Fixed half of a folding drone arm's hinge.
- Datum: centre of its seat on the frame; x out along the arm, y toward the fold pin, z along the pin.
- Frame: four M6 threads at y, z = ±19; 32 mm cable way on the axis.
- Fold pin: 12 mm, at (30, 36), in two flanged bushes of 14 mm outside, 16 mm long under a 1 mm flange. The arm's ears are 46.2 mm apart.
- Open stop: the arm's flat face at x = 44. A rubber ring, 36 mm outside and 6.5 mm long, lines the cable way there; it sits 6 mm deep and stands 0.5 mm proud.
- Latch: an 8 mm catch pin, 32 mm long, at (30, -41); the hook is 16 mm high.
- An M8 x 1 sensor points at the hook at x = 21, from inside.
- Load: 490 N of lift, 850 mm out. The pin leans 18° from upright; on the rear arms, which fold upward, the lift also pulls on the latch.
- 1,600 a year, outdoors.

At the seat the lift makes 490 x 0.85 = 417 N m. Two bolts 47 mm from the far edge carry 4.4 kN each, about half an M6 stainless screw's yield. The bush centres are 28 mm apart, so each bush takes about 14 kN, some 75 MPa on its bore.

Those forces end in a small lug, with 6.5 mm of metal round the bush and only 4.5 mm between it and the bolt heads' bores, so I use 7075-T6. Features face five ways and share no common section, so it is milled from a block: a body 56 mm square and 44 mm long, with a lug on either side.

The knuckle is 44 mm high: with two flanges it leaves 0.2 mm between the ears. The pin holes are reamed in line. The bolt heads sink to a 12 mm flange, clear of the stop face. A slot 16.8 mm high splits the catch lug for the hook, so the catch pin is held on both sides of it. On the rear arms the lift turns the arm about the fold pin with 490 x sin 18° x 0.82 = 124 N m. The catch pin, 77 mm away, takes 1.6 kN of that, which bends each half of its lug to about 32 MPa: little for 7075-T6.

The model, in CadQuery:

```python
"""Hinge root."""

import cadquery as cq

CLEAR = {3: 3.4, 4: 4.5, 5: 5.5, 6: 6.6, 8: 9}
PRESS = 0.02  # holes for m6 dowels are reamed this much under size
ROOT_W, ROOT_LONG, ROOT_BORE, ROOT_BOLTS, ROOT_FLANGE = 56, 44, 32, 19, 12
PIN_AT = (30, 36)
KNUCKLE_R = 13.5
KNUCKLE_H = 44
BUSH_D = 14
LINER_D = 36
LINER_SEAT = 6
EAR_R = 13
CATCH_AT = (30, -41)
CATCH_D = 8
HOOK_H = 16
CATCH_LUG_H = 32
SENSOR_X = 21
SENSOR_D = 8

half, (px, py), (cx, cy) = ROOT_W / 2, PIN_AT, CATCH_AT

# room for the ears
ear_room = (
    cq.Workplane("XY", origin=(px - EAR_R - 3, 18, KNUCKLE_H / 2))
    .box(60 - (px - EAR_R - 3), 22, 20, centered=False)
    .edges("|Z and <X and <Y")
    .fillet(5)
)

knuckle = (
    cq.Workplane("XY")
    .moveTo(px - KNUCKLE_R, 20)
    .lineTo(px + KNUCKLE_R, 20)
    .lineTo(px + KNUCKLE_R, py)
    .threePointArc((px, py + KNUCKLE_R), (px - KNUCKLE_R, py))
    .close()
    .moveTo(px, py)
    .circle(BUSH_D / 2)
    .extrude(KNUCKLE_H / 2, both=True)
    .edges(cq.selectors.RadiusNthSelector(0))
    .chamfer(0.6)
)

catch_lug = (
    cq.Workplane("XY")
    .moveTo(cx - 8, -20)
    .lineTo(cx - 8, cy)
    .threePointArc((cx, cy - 8), (cx + 8, cy))
    .lineTo(cx + 8, -20)
    .close()
    .moveTo(cx, cy)
    .circle((CATCH_D - PRESS) / 2)
    .extrude(CATCH_LUG_H / 2, both=True)
    .edges(cq.selectors.RadiusNthSelector(0))
    .chamfer(0.4 + PRESS / 2)
)

hook_slot = cq.Workplane("XY", origin=(0, -60, -HOOK_H / 2 - 0.4)).box(
    ROOT_LONG, 60 - half, HOOK_H + 0.8, centered=False
)

# M8 x 1
sensor_hole = cq.Workplane("XZ", origin=(SENSOR_X, -half, 0)).circle(SENSOR_D / 2).extrude(-14)

root = (
    cq.Workplane("YZ")
    .rect(ROOT_W, ROOT_W)
    .extrude(ROOT_LONG)
    .edges("|X")
    .fillet(9)
    .cut(ear_room)
    .cut(ear_room.mirror("XY"))
    .union(knuckle)
    .union(catch_lug)
    .cut(hook_slot)
)

# the bore with the liner's seat, and the four bolts, from the outer end
outer_end = cq.Workplane("YZ", origin=(ROOT_LONG, 0, 0))
root = (
    root.copyWorkplane(outer_end)
    .pushPoints([(0, 0)])
    .cboreHole(ROOT_BORE, LINER_D, LINER_SEAT)
    .faces("<X")
    .edges(cq.selectors.RadiusNthSelector(-1))
    .chamfer(1)
)
root = (
    root.copyWorkplane(outer_end)
    .rarray(2 * ROOT_BOLTS, 2 * ROOT_BOLTS, 2, 2)
    .cboreHole(CLEAR[6], 11, ROOT_LONG - ROOT_FLANGE)
    .cut(sensor_hole)
)

result = root
```
